- Carries three electronic units over the body of a spraying drone, under its canopy.
- Datum: the drone's vertical axis, x forward.
- Stands on four hexagonal posts, 5.5 mm across flats and tapped M3, at x = ±90.9 and y = ±52.5 mm.
- Flight controller, 72 × 48 mm, at the centre. Power module, 54 × 34 mm, at y = +47. Receiver, 52 × 38 mm, at y = −47. Each is stuck on a 46 × 30 mm foam pad. Together they weigh 158 g.
- Ready-made cables with plugs pass down to a board below, near x = −70 and x = +75, within 30 mm of the centreline.
- Motor vibration, and landings of 3 g.
- One per drone, 2,000 a year.

The load is tiny: 158 g at 3 g is under 5 N on four posts. A flat 2 mm sheet of phenolic laminate is enough. It is light, it doesn't conduct under the units, and a router cuts it without a mould.

The outline is 196 × 136 mm with its long sides tapered toward the ends. That covers all three units and leaves about 7 mm from each post's centre to the edge. The post holes are 3.4 mm for M3 screws.

Two slots of 26 × 70 mm, centred at x = ±72, let the cables through with their plugs already on. They begin 59 mm from the centre, so the 72 mm controller keeps solid sheet under its whole length. Their 8 mm corners leave no sharp notch for a crack to start from.

The part in FreeCAD (millimetres):

```python
"""Avionics deck."""

import math

import FreeCAD as App
import Part
from FreeCAD import Vector

M3_CLEAR = 3.4
FIRST_ARM, ARM_STEP = 30, 60
PLATE_T = 2
CLAMP_RADII = (105, 164)
DECK_ARMS = (0, 2, 3, 5)
DECK_SLOT_X = 72


def both_sides(half):
    """An outline from its left half, which runs from nose to tail."""
    return half + [(x, -y) for x, y in reversed(half)]


def four_quarters(quarter):
    return both_sides(quarter + [(-x, y) for x, y in reversed(quarter)])


def rounded_plate(points, radius):
    corners = [Vector(x, y, 0) for x, y in points]
    face = Part.Face(Part.makePolygon(corners + corners[:1]))
    plate = face.extrude(Vector(0, 0, PLATE_T))
    upright = [e for e in plate.Edges if e.BoundBox.ZLength > PLATE_T / 2]
    return plate.makeFillet(radius, upright)


def arm(k, radius):
    angle = math.radians(FIRST_ARM + ARM_STEP * k)
    return Vector(radius * math.cos(angle), radius * math.sin(angle), 0)


deck = rounded_plate(four_quarters([(98, 59), (40, 68)]), 6)

slot = rounded_plate(four_quarters([(13, 35)]), 8)
cutters = [slot.translated(Vector(x, 0, 0)) for x in (-DECK_SLOT_X, DECK_SLOT_X)]
for k in DECK_ARMS:
    cutters.append(Part.makeCylinder(M3_CLEAR / 2, PLATE_T + 2, arm(k, CLAMP_RADII[0]) - Vector(0, 0, 1)))

result = deck.cut(cutters)
Part.show(result)
```
